- Joins a toy robot's head to its torso. The head turns 30° each way by hand; the neck itself stays still.
- Datum: height above the floor, on the neck's axis.
- Torso: top wall from 211 to 212.6 mm, split by the left-right seam plane. Its hexagonal hole is 12.5 mm across flats, with two corners in the seam.
- Head: a split plate from 220.1 to 221.5 mm with a 14.6 mm bore. An O-ring 13 x 1 mm in that bore gives the friction.
- Two ribs in the head's front, 8.8 mm either side of the middle and reaching from 221 to 223.8 mm, are there to end the turn.
- A plug of 7.9 x 3.9 mm must pass from head to torso.
- The torso's back must come off without opening the head.
- Loads: 0.45 N m of torque, 67 N of pull.
- 200,000 a year.

Both neighbours are split, so the neck can be a one-piece spool that each closes round. It is white ABS, moulded with its parting line through the axis. The bore needs one side core.

The plug's diagonal is 8.8 mm, so the bore is 9.6 mm. The journal is 13 mm for the O-ring, and 16.6 mm flanges above and below it hold the head's plate.

The lower end is a hexagon in the torso wall, with a wider foot below. Two of its corners lie in the torso's seam, so the back pulls straight off and leaves the neck lying in the front. They also lie in the mould's parting plane, so the flats release. The front's half of the hole is open toward the back, so the robot must lie face down before its back comes off, or head and neck drop out. The wall is thinnest at the flats, 1.3 mm; 0.45 N m makes about 2 MPa of shear there.

A lug on the top flange, 8.2 mm wide and reaching 10.3 mm from the axis, meets the head's ribs at 30°. The torque presses it with about 65 N, or 7 MPa of shear over its 8.2 x 1.2 mm section.

The part in FreeCAD (millimetres):

```python
"""Neck. A hollow spool. The head turns on it, and its hexagon lies in the torso's seam, so that the back comes off while the head stays shut."""

import math
import FreeCAD as App
import Part
from FreeCAD import Vector

WALL = 1.6
NECK_D = 13
NECK_BORE = 9.6
NECK_PLATE = (220, 221.6)
NECK_FLANGE = 16.6
NECK_KEY, NECK_FOOT, NECK_SEAT = 7.2, 8.9, (210.7, 212.7)  # corner radii of its two hexagons, and where the torso's wall grips it
NECK_LUG = (4.1, 10.3)  # half width and reach of the lug that ends the head's turn
Z = Vector(0, 0, 1)


def slope(degrees):
    return math.tan(math.radians(degrees))


def oblong(a0, a1, z0, z1, y):
    """A closed rectangular wire across the y axis."""
    points = [Vector(a0, y, z0), Vector(a1, y, z0), Vector(a1, y, z1), Vector(a0, y, z1)]
    return Part.makePolygon(points + points[:1])


def rod(*profile):
    """A round feature about the z axis, from its (radius, height) profile."""
    points = [Vector(r, 0, h) for r, h in profile]
    face = Part.Face(Part.makePolygon(points + points[:1]))
    return face.revolve(Vector(0, 0, 0), Z, 360)


def neck_lug(low, high, start, draft):
    """The lug toward the front. It narrows as it reaches out, and has its size at its end."""
    half, reach = NECK_LUG
    grow = (reach - start) * slope(draft)
    root = oblong(-half - grow, half + grow, low - grow, high + grow, -start)
    tip = oblong(-half, half, low, high, -reach)
    return Part.makeLoft([root, tip], True, True)


def neck_key(radius, low, high):
    points = [Vector(radius * math.cos(math.radians(60 * k)), radius * math.sin(math.radians(60 * k)), low) for k in range(6)]
    return Part.Face(Part.makePolygon(points + points[:1])).extrude(Z * (high - low))


(low, high), (foot, shoulder) = NECK_PLATE, NECK_SEAT
rim, journal = NECK_FLANGE / 2, NECK_D / 2

spool = rod((0, shoulder - 0.1), (rim - 0.8, shoulder), (rim - 0.8, low - 1.5), (rim, low - 1.4), (rim, low - 0.2), (journal, low - 0.1), (journal, high + 0.1), (rim, high + 0.2), (rim, high + 1.6), (0, high + 1.9))
lug = neck_lug(high + 0.35, high + 1.55, journal - 1, 0.5)
key = neck_key(NECK_KEY, foot - 0.5, shoulder + 0.5)
flange = neck_key(NECK_FOOT, foot - 2 * WALL, shoulder).common(
    rod((0, foot - WALL - 0.1), (NECK_FOOT + 1, foot - WALL + 0.1), (NECK_FOOT + 1, foot - 0.1), (0, foot + 0.15)))

bore_start = foot - WALL - 1
bore = Part.makeCone(NECK_BORE / 2 + 0.2, NECK_BORE / 2, high + 3 - bore_start, Vector(0, 0, bore_start))

neck = spool.multiFuse([lug, key, flange]).removeSplitter()
result = neck.cut(bore).removeSplitter()
Part.show(result)
```
